Design the cover on the tray side of a food robot's left pillar. 3,000 a year; it gets splashed and wiped.

Distances are outward from the centreline; points are (y behind the drive axle, height). Tray rims reach 206. The pillar's aluminium post has its face at 210, with M4 threads at (35, 420) and (112, 960); it is 70 wide, centred on the line through them. Tray brackets clamp through you with M6 screws at (45, 490), (70, 666) and (95, 842), each ± 22.

The outer cover meets you edge to edge, 229 out at the base and 213 at the top. Its screw bosses end at 230, at (-135, 365), (78, 410), (-85, 620), (106, 620), (-42, 800), (131, 800), (30, 1000) and (159, 1000). No screws may show on its outside.

You start above the base at 328 and close against the head, 398 wide, underside at 1,068. A 32 x 10 beam enters it at (140, 1085).

The face sits at 207, 1 mm clear of the trays and, with a 3 mm wall, flat against the post. A tall curved cover at this volume suits injection moulding; PC-ABS stands knocks from dishes.

Since the outer cover may show no screws, they go in from this side. Eight tubes run from the face out to 230, where the other cover's bosses wait. Two of those bosses lie too close to the post's rear side. A tube at (159, 1000) would be 41.1 from the post's middle line; half the post takes 35 and the tube's radius 6.1, which leaves nothing. One at (131, 800) would have 0.4. Both tubes therefore stand 1 mm further back, at (160, 1000) and (132, 800), which leaves 1.0 and 1.4. The outer cover's designer is asked to move its two bosses back by the same 1 mm before the moulds are made.

The brackets' M6 screws would crush plastic and slowly loosen. Six 12 mm holes therefore take steel spacers as thick as the wall, so the clamp goes metal to metal. Two 7 mm holes take shoulder screws into the post.

From about 1,027 up the cover curves inward, to a slope of 42 degrees, to meet the head, with a 0.4 gap all round and an opening for the beam. Visible edges are rounded at 5 for wiping. It is fed from the hidden face, so no gate mark shows.

The part in build123d (millimetres):

```python
"""Left inner cover."""

from functools import cache
from math import acos, cos, radians, sin, tan
from build123d import *

SIDES = (-1, 1)  # left and right, as one faces the screen
WALL = 3  # all moulded shells
DRAFT = 1
SEAM_GAP = 0.4
STEP_HOLE = 7
WELL_D = 11.5
WELL_FLOOR = 2
SKIRT_Z = 40
BASE_TOP = 328
BASE_LEAN = 1.25
SIDE_OUTLINE = [(160, -60, 62), (158, 190, 150), (88, 305, 150), (201, 1135, 42), (2, 1058, 110), (-122, 665, 2500), (-193, 290, 700), (-196, -60, 62)]
SEAM_X, INNER_X, CROWN_X = 235.5, 207, 250  # seam of white and black at the skirt, inner face, outer face
INNER_EDGE = 5
NECK_Z, NECK_SLOPE, NECK_RADIUS, NECK_X = 1043, 42, 36, 160
COVER_SCREWS = [(-135, 365), (78, 410), (-85, 620), (106, 620), (-42, 800), (132, 800), (30, 1000), (160, 1000)]  # y, z; their tubes clear the post's rear side by 1
BOSS_X = 230  # where the screw tubes meet the outer cover's bosses
SPRUE_AT = (-20, 700)
SCREEN_Y, SCREEN_Z, SCREEN_TILT = 7, 1174, 24
HEAD_HALF, HEAD_BOTTOM, HEAD_TOP, HEAD_CORNER = 199, 1068, 1266, 64
BEZEL_DEPTH = 24
BACK_Y, BACK_HALF, BACK_BOTTOM, BACK_TOP, BACK_CORNER, BACK_EDGE = 232, 190, 1073, 1226, (54, 40), 16
TRAY_TOP, TRAY_PITCH, LEVELS = 340, 176, 4
TRAY_T = 4
PAD_T = 3
UPRIGHT_X = 210
UPRIGHT_Y, LEVEL_SHIFT = 20, 25  # its middle at the lowest tray, and how far it moves back with each level
BRACKET_DROP = 19
BRACKET_PITCH = 44
BEAM_Y = 140
BEAM_Z = 1085
BEAM_W = 32
BEAM_T = 10
SPACER_D = 12
INNER_SCREW_Z = (420, 960)
TRAY_Z = [TRAY_TOP - PAD_T - TRAY_T + k * TRAY_PITCH for k in range(LEVELS)]
LEVEL_Y = [UPRIGHT_Y + k * LEVEL_SHIFT for k in range(LEVELS)]


def outline(corners):
    """A closed outline in XY through corners (x, y) or (x, y, radius)."""
    spots, path = [Vector(*c[:2]) for c in corners], []
    for k, corner in enumerate(corners):
        here, radius = spots[k], corner[2] if len(corner) > 2 else 0
        back, on = ((spots[i % len(spots)] - here).normalized() for i in (k - 1, k + 1))
        half = acos(back.dot(on)) / 2
        run = radius / tan(half)
        path.append((here + back * run, here + (back + on).normalized() * (radius / sin(half) - radius), here + on * run) if radius else (here,))
    edges = []
    for bend, following in zip(path, path[1:] + path[:1]):
        if len(bend) > 1:
            edges.append(Edge.make_three_point_arc(*bend))
        edges.append(Edge.make_line(bend[-1], following[0]))
    return Wire(edges)


def inset(corners, by, least=6):
    """The corners of an anticlockwise outline, moved inward."""
    spots, moved = [Vector(*c[:2]) for c in corners], []
    for k, (_, _, radius) in enumerate(corners):
        a, b = (spots[k] - spots[k - 1]).normalized(), (spots[(k + 1) % len(spots)] - spots[k]).normalized()
        spot = spots[k] + Vector(-a.Y - b.Y, a.X + b.X) * (by / (1 + a.dot(b)))
        moved.append((spot.X, spot.Y, radius and max(radius - by if a.cross(b).Z > 0 else radius + by, least)))
    return moved


def prism(plane, corners, start, end):
    """An outline on a plane, drawn out along the plane's normal."""
    return Solid.extrude(plane.offset(start) * Face(outline(corners)), plane.z_dir * (end - start))


def slab(x=(-600, 600), y=(-600, 600), z=(-300, 1500)):
    return Solid.make_box(x[1] - x[0], y[1] - y[0], z[1] - z[0], Plane((x[0], y[0], z[0])))


def facing(at, way, across=None):
    """A place whose Z points the given way; its X lies level."""
    return Plane(at, x_dir=across or (Vector(0, 0, 1).cross(Vector(way)) if any(tuple(way)[:2]) else (1, 0, 0)), z_dir=way).location


def turned(profile):
    """A body of revolution about Z from corners (radius, z)."""
    return Solid.revolve(Plane.XZ * Face(outline(profile)), 360, Axis.Z)


def lean(z):
    """How far the base's walls have come in at this height."""
    return (z - SKIRT_Z) * tan(radians(BASE_LEAN))


def upright_y(z):
    return UPRIGHT_Y + (z - TRAY_Z[0] + BRACKET_DROP) * LEVEL_SHIFT / TRAY_PITCH


def seam_plane(rise=0.0, shift=0.0):
    """The plane between a pillar's black and white covers (rise 0), the outer face (rise 1), or one between."""
    slope = tan(radians(BASE_LEAN)) * (1 - rise)
    x = (SEAM_X - lean(0)) * (1 - rise) + CROWN_X * rise + shift
    return Plane((x, 0, 0), x_dir=(0, 1, 0), z_dir=(1, 0, slope))


def inboard(shift=0.0):
    """All that lies on the inner side of the right pillar's seam."""
    return prism(seam_plane(0, shift), [(-500, -200), (500, -200), (500, 1400), (-500, 1400)], -300, 0)


@cache
def inner_body(wall=0.0):
    """The black inner face of a pillar, which arches over into the head."""
    neck_top = NECK_Z + (INNER_X - NECK_X) * tan(radians(NECK_SLOPE))
    arch = [(300, -150, 0), (300, 1200, 0), (NECK_X, 1200, 0), (NECK_X, neck_top, 16), (INNER_X, NECK_Z, NECK_RADIUS), (INNER_X, -150, 0)]
    with BuildPart() as body:
        add(Solid.make_loft([seam_plane(0, shift) * outline(inset(SIDE_OUTLINE, wall - shift / 25)) for shift in (30, -100)], ruled=True))
        add(prism(Plane.XZ, inset(arch, wall), -300, 300), mode=Mode.INTERSECT)
        face = Plane.XZ * outline(inset(arch, wall))
        sides = [f for f in body.faces() if abs(f.normal_at().Y) < 1e-6 and f.normal_at().X < -0.3 and face.distance_to((f.position_at(0.5, 0.5).X, 0, f.position_at(0.5, 0.5).Z)) < 0.01]
        edges = [e for f in sides for e in f.edges()]
        fillet([e for e in edges if edges.count(e) == 1], INNER_EDGE - wall)
    return body.part.solid()


def head_ring(y, tilt, half, bottom, top, corner, wall):
    """A rounded section of the head, on a plane that passes y at the screen's height."""
    low, high = ((z - SCREEN_Z) / cos(radians(tilt)) for z in (bottom + wall, top - wall))
    corners = [(s * (half - wall), v, corner[v > 0] - wall) for s, v in ((-1, low), (1, low), (1, high), (-1, high))]
    return Pos(0, y, SCREEN_Z) * Rot(90 - tilt, 0, 0) * outline(corners)


def waist_ring(wall, shift=0.0):
    return head_ring(SCREEN_Y + BEZEL_DEPTH + shift, SCREEN_TILT, HEAD_HALF, HEAD_BOTTOM, HEAD_TOP, 2 * [HEAD_CORNER], wall)


@cache
def head_body(wall=0.0):
    back = head_ring(BACK_Y - wall, 0, BACK_HALF, BACK_BOTTOM, BACK_TOP, BACK_CORNER, wall)
    with BuildPart() as body:
        add(Solid.make_loft([waist_ring(wall, -abs(wall) / 3), back], ruled=True))
        fillet(body.faces().sort_by(Axis.Y)[-1].edges(), BACK_EDGE - wall)
    return body.part.solid()


def well(depth, grow=0.0, mouth=WELL_D):
    """The hollow of a screw well, whose floor of 2 stands on z = 0; grown by 2 it is the well's outside."""
    radius = mouth / 2 + grow
    return turned([(0, WELL_FLOOR - grow), (radius, WELL_FLOOR - grow), (radius + depth * tan(radians(DRAFT)), depth), (0, depth)])


def inner_wells(grow=0.0):
    return [facing((BOSS_X, y, z), (-1, 0, 0)) * well(30, grow, 7.6) for y, z in COVER_SCREWS]


@cache
def make_right_inner_cover():
    with BuildPart() as cover:
        add(inner_body() & slab(z=(BASE_TOP + SEAM_GAP, HEAD_TOP)))
        add(inboard(), mode=Mode.INTERSECT)
        add(inner_body(WALL), mode=Mode.SUBTRACT)
        add([tube & slab(x=(INNER_X + 1, CROWN_X)) for tube in inner_wells(2)])
        add(facing((INNER_X + 1, *SPRUE_AT), (1, 0, 0)) * Solid.make_cone(2.2, 1.9, BOSS_X - INNER_X - 1))
        add([*inner_wells(), head_body(-SEAM_GAP)], mode=Mode.SUBTRACT)
        with Locations((0, BEAM_Y, BEAM_Z)):
            Box(2 * UPRIGHT_X, BEAM_W + 2, BEAM_T + 1, mode=Mode.SUBTRACT)
        with BuildSketch(Plane.YZ.offset(INNER_X)):
            with Locations(BRACKET_SCREWS):
                Circle(SPACER_D / 2)
            with Locations([(upright_y(z), z) for z in INNER_SCREW_Z]):
                Circle(STEP_HOLE / 2)
            with Locations(COVER_SCREWS):
                Circle(1.9)
        extrude(amount=BOSS_X - INNER_X, mode=Mode.SUBTRACT)
    return cover.part


BRACKET_SCREWS = [(y + v * BRACKET_PITCH / 2, z - BRACKET_DROP) for y, z in zip(LEVEL_Y[1:], TRAY_Z[1:]) for v in SIDES]
piece = make_right_inner_cover()

with BuildPart() as other:
    add(piece.mirror(Plane.YZ))

result = other.part
```
